A connector box on a welding robot has a sheet lid that must keep out dust and fume. This gasket seals under the lid's roof. Lengths run back from the lid's front edge, widths from its centreline.

- Lid: 158 mm long, 186 mm wide inside.
- Front seat: a cast face from 0 to 21 mm, about 173 mm wide.
- Rear seat: a sheet lip from 138 to 158 mm, 180 mm wide.
- Gap between lid and seats when screwed down: 0.8 mm.
- M4 screws at ±75 mm, 10 and 146 mm back.
- A steel stop, 66 mm wide, stands through the front of the lid as far back as 20 mm. The lid's notch round it is 68 mm wide.
- The lid comes off for service, and the gasket should come with it.
- Oil and grease are about. 200 pieces a year.

Oil points to NBR. Solid sheet 1 mm thick, which the 0.8 mm gap should squeeze by a fifth, would be squeezed so only near the screws. Such a squeeze takes about 1 MPa, or 18 N on each millimetre of the rear bar. Over the 150 mm between screws that would bow a 50 mm strip of the lid's 2 mm steel roof by over 3 mm, and the whole squeeze is 0.2 mm. The middle would thus lie loose and let fume in. So I take soft closed-cell NBR sponge 1.5 mm thick. That presses with about a twentieth of the force, so the roof bows by some 0.2 mm out of a squeeze of 0.7 mm. Sponge this soft cannot hold the roof up against the screws, so I ask the lid's designer for a plain M4 washer, 0.8 mm thick and 9 mm across, glued under the roof at each screw to keep the gap. At this volume I cut it straight from the sheet and need no die.

I make it one closed frame, 182 by 156 mm, so that it can be glued to the lid in one piece and has no joints at the corners. The rear bar is 18 mm wide and lies on the sheet lip. The front bar covers the cast face. The sides see no seat, so they are only 10 mm wide and tie the two bars together.

The notch for the stop is 66 mm wide, against 68 mm in the lid. The rubber therefore touches the stop and covers the 1 mm gap on each side. An 8 mm strip behind the stop keeps the frame closed. Four 9 mm holes take the washers round the screws; at the rear that still leaves 3.5 mm of sponge on the inner side.

The part in build123d (millimetres):

```python
"""Lid gasket."""

import math
from typing import NamedTuple
from build123d import *

GASKET_THICK = 1.5  # soft closed-cell NBR sponge, before it is squeezed
GASKET_FITTED = 0.8  # kept by a washer under the roof at each screw
THROAT_END = 166
THROAT_TOP = 174
BOX_HALF = 95
BOX_START = 145
BOX_END = 303
BOX_LOW = 21
BOX_SHEET = 2
BOX_TOP = THROAT_TOP + GASKET_FITTED + BOX_SHEET


def up(x=0, y=0, z=0):
    return Plane((x, y, z), (1, 0, 0), (0, 0, 1))


def down(x=0, y=0, z=0):
    return Plane((x, y, z), (-1, 0, 0), (0, 0, -1))


def near(x=0, y=0, z=0):
    return Plane((x, y, z), (0, 1, 0), (1, 0, 0))


def fore(x=0, y=0, z=0):
    return Plane((x, y, z), (1, 0, 0), (0, -1, 0))


def pair(apart):
    return [(-apart / 2, 0), (apart / 2, 0)]


CUT = Mode.SUBTRACT


def turned(profile, plane=Plane.XY, mode=Mode.ADD):
    """Revolves (diameter, height) or (diameter, height, fillet) corners about the plane's normal."""
    shape = outline([(d / 2, *rest) for d, *rest in profile])
    revolve(Plane(plane.origin, plane.x_dir, -plane.y_dir) * shape, Axis(plane.origin, plane.z_dir), mode=mode)


def prism(shape, start, end, plane=Plane.XY, mode=Mode.ADD):
    extrude(plane.offset(start) * shape, end - start, dir=plane.z_dir, mode=mode)


def outline(corners):
    """A polygon through (u, v) or (u, v, fillet) corners."""
    with BuildSketch() as sketch:
        Polygon(*[c[:2] for c in corners], align=None)
        for u, v, radius in (c for c in corners if len(c) == 3 and c[2]):
            fillet(sketch.vertices().sort_by_distance((u, v, 0))[0], radius)
    return sketch.face()


def window(u0, u1, v0, v1, radius=0):
    return outline([(u0, v0, radius), (u1, v0, radius), (u1, v1, radius), (u0, v1, radius)])


PITCH = {3: 0.5, 4: 0.7, 5: 0.8, 6: 1, 8: 1.25, 10: 1.5, 12: 1.75, 16: 2}
CLEARANCE = {3: 3.4, 4: 4.5, 5: 5.5, 6: 6.6, 8: 9, 10: 11, 12: 13}
HEAD = {3: 5.5, 4: 7, 5: 8.5, 6: 10, 8: 13, 10: 16}  # ISO 4762
WASHER = {4: (9, 4.3, 0.8), 5: (10, 5.3, 1), 8: (16, 8.4, 1.6), 10: (20, 10.5, 2)}  # ISO 7089
DRILL_POINT = 140


class Holes(NamedTuple):
    """Drilled holes below the plane; with a thread, d is its major diameter."""
    name: str
    plane: Plane
    spots: list
    d: float
    depth: float
    thread: float = 0
    blind: bool = False
    sink: tuple = None  # a counterbore's diameter and depth
    reamed: bool = False
    fine: float = 0
    point: float = DRILL_POINT

    @property
    def pitch(self):
        return self.fine or PITCH[self.d]

    @property
    def core(self):
        return round(self.d - self.pitch + 0.01, 1) if self.thread else self.d

    def cut(self):
        steps = [self.sink] * bool(self.sink) + [(self.d, self.thread)] * (0 < self.thread < self.depth)
        steps.append((self.core if self.thread < self.depth else self.d, self.depth))
        profile = [(0, 0)]
        for d, depth in steps:
            profile += [(d, profile[-1][1]), (d, -depth)]
        profile.append((0, -self.depth - self.blind * self.core / 2 / math.tan(math.radians(self.point / 2))))
        with BuildPart() as hole:
            turned(profile)
        add([self.plane.location * Pos(*spot) * hole.part for spot in self.spots], mode=CUT)


class Screws(NamedTuple):
    """Screws of one joint face. The plane is that face and looks toward the heads, which bear at grip, or on washers that lie there."""
    name: str
    link: str
    plane: Plane
    spots: list
    size: float
    length: float
    grip: float
    kind: str = "Screw"
    washers: bool = False

    @property
    def piece(self):
        return f"{self.kind} M{self.size}x{self.length}"

    @property
    def seat(self):
        return self.grip + (WASHER[self.size][2] if self.washers else 0)

    @property
    def thread(self):
        return math.ceil(self.length - self.seat + 2 * PITCH[self.size])

    def tapped(self, through=0):
        if through:
            return Holes(self.name, self.plane, self.spots, self.size, through, through)
        return Holes(self.name, self.plane, self.spots, self.size, self.thread + 2 * PITCH[self.size], self.thread, True)

    def clear(self, thick=0):
        sink = (math.ceil(HEAD[self.size] + 0.5), thick - self.grip) if thick > self.grip else None
        return Holes(self.name, self.plane.offset(thick or self.grip), self.spots, CLEARANCE[self.size], thick or self.grip, sink=sink)


def machine(features):
    for feature in features:
        feature.cut()


J1_STOP_FOOT = (66, 12)
J1_STOP_SUNK = 4
J1_STOP = fore(y=THROAT_END - 1, z=THROAT_TOP - J1_STOP_SUNK)
LID_SPOT = dict(y=(THROAT_END + BOX_END) / 2, z=BOX_LOW + 14)
LID_NEAR_SCREWS = Screws("box lid", "base", near(BOX_HALF - BOX_SHEET, **LID_SPOT), pair(70), 4, 8, BOX_SHEET, "Button screw")
LID_FRONT_SCREWS = LID_NEAR_SCREWS._replace(plane=up(y=THROAT_END - 11, z=THROAT_TOP), spots=pair(150), length=10, grip=BOX_SHEET + GASKET_FITTED)
LID_BACK_SCREWS = LID_FRONT_SCREWS._replace(plane=up(y=BOX_END - 12, z=THROAT_TOP))  # into the rear sheet lip
TRAY_HALF = BOX_HALF - BOX_SHEET
TRAY_RETURN = (20, 90, 6)  # the lip on top of the back wall: length, half width, and how far down it is narrowed
LID = down(y=BOX_START, z=BOX_TOP)
LID_LONG = BOX_END - BOX_START


def lid_gasket_outline():
    """A frame under the roof: it lies on the cast front seat and on the rear sheet lip, and hugs the steel stop."""
    half, stop = TRAY_HALF - BOX_SHEET, J1_STOP.origin.Y - BOX_START
    with BuildSketch() as sketch:
        add(window(-half, half, 0, LID_LONG - BOX_SHEET, 1))
        add(window(10 - half, half - 10, stop + 8, LID_LONG - TRAY_RETURN[0], 4), mode=CUT)
        Rectangle(J1_STOP_FOOT[0], 2 * stop, mode=CUT)
        with Locations(*[LID.to_local_coords(s.plane.from_local_coords((*spot, s.grip))) for s in (LID_FRONT_SCREWS, LID_BACK_SCREWS) for spot in s.spots]):
            Circle(WASHER[4][0] / 2, mode=CUT)  # room for the washers
    return sketch.face()


shape = lid_gasket_outline()
thick = GASKET_THICK
cuts = ()

with BuildPart() as part:
    prism(shape, 0, thick)
    machine(cuts)

result = part.part
```
